A cross brace ties the landing legs of a cargo drone together. At each end a saddle lies against the leg, and this part closes round the leg's far side. Datum: the leg's axis, x toward the brace, z up the leg.

1. The leg is a 31.75 mm aluminium tube with a 1.9 mm wall. It must not be drilled here.
2. The saddle's flat face lies at x = 0.5 mm, from z = −15 to 24 mm, and is 52 mm wide. It has M3 threads 7 mm deep at y = ±21.5, z = −8 and 17.
3. The brace's line crosses the leg's axis at z = 0 and rises 15.3° from x. The brace pulls or pushes with up to 260 N, and the joint must not slide along the leg.
4. Mud, rain and knocks in the van.
5. Annual need: 400.

When the legs spread, the tube presses on this cap with 260 N × cos 15.3° = 251 N. The lower two M3 screws lie nearer to the brace's line and take 17/25 of it, or 85 N each; the upper two take 40 N each. The remaining screw force is there to grip the tube, because 69 N pull along the leg. Tightened to 0.5 N m, a screw clamps with about 0.5 / (0.2 × 0.003) = 830 N. Cap and saddle both grip, so with a friction of only 0.1 the joint holds 0.1 × (3320 + 3320 − 251) = 640 N against sliding.

The cap is profiled from 6061 flat bar and faced to 39 mm, the saddle's length. Its half bore is the tube's own 31.75 mm. The flat face stops 0.5 mm short of the axis, which leaves a 1 mm gap to the saddle, so the screws close on the tube and not on each other's metal.

The back is 4.1 mm thick behind the tube, and its corners are rounded to 10 mm. The screw heads sit on flanges that end 6 mm from the axis. These seats are milled from the back with a square end mill: the heads clear the raised back by only 0.25 mm, and a profiling cutter would leave a radius under them. An M3 × 12 screw then gets 5.5 mm into the saddle.

CAD program (FreeCAD, mm):

```python
"""Brace cap."""

import FreeCAD as App
import Part
from FreeCAD import Vector

CLEAR = {3: 3.4, 4: 4.5, 5: 5.5, 6: 6.6, 8: 9}
LEG_D = 31.75
CLAMP_ZS, CLAMP_HALF, CLAMP_GAP, CLAMP_SCREWS = (-15, 24), 26, 0.5, [(y, z) for y in (-21.5, 21.5) for z in (-8, 17)]
CAP_SEAT = 6
CAP_HALF = 18.5


def drill(piece, at, way, d, depth):
    """A hole in the piece being built, from a point along a direction."""
    return piece.cut(Part.makeCylinder(d / 2, depth, Vector(*at), Vector(*way)))


low, high = CLAMP_ZS
height = high - low
back = -CLAMP_GAP - 19.5

flange = Part.makeBox(CAP_SEAT - CLAMP_GAP, 2 * CLAMP_HALF, height, Vector(-CAP_SEAT, -CLAMP_HALF, low))
body = Part.makeBox(19.5, 2 * CAP_HALF, height, Vector(back, -CAP_HALF, low))
corners = [e for e in body.Edges if abs(e.CenterOfMass.x - back) < 1e-6 and e.BoundBox.ZLength > height / 2]
body = body.makeFillet(10, corners)

cap = flange.fuse(body).removeSplitter()
cap = cap.cut(Part.makeCylinder(LEG_D / 2, height, Vector(0, 0, low)))
for y, z in CLAMP_SCREWS:
    cap = drill(cap, (0, y, z), (-1, 0, 0), CLEAR[3], CAP_SEAT)

result = cap
Part.show(result)
```
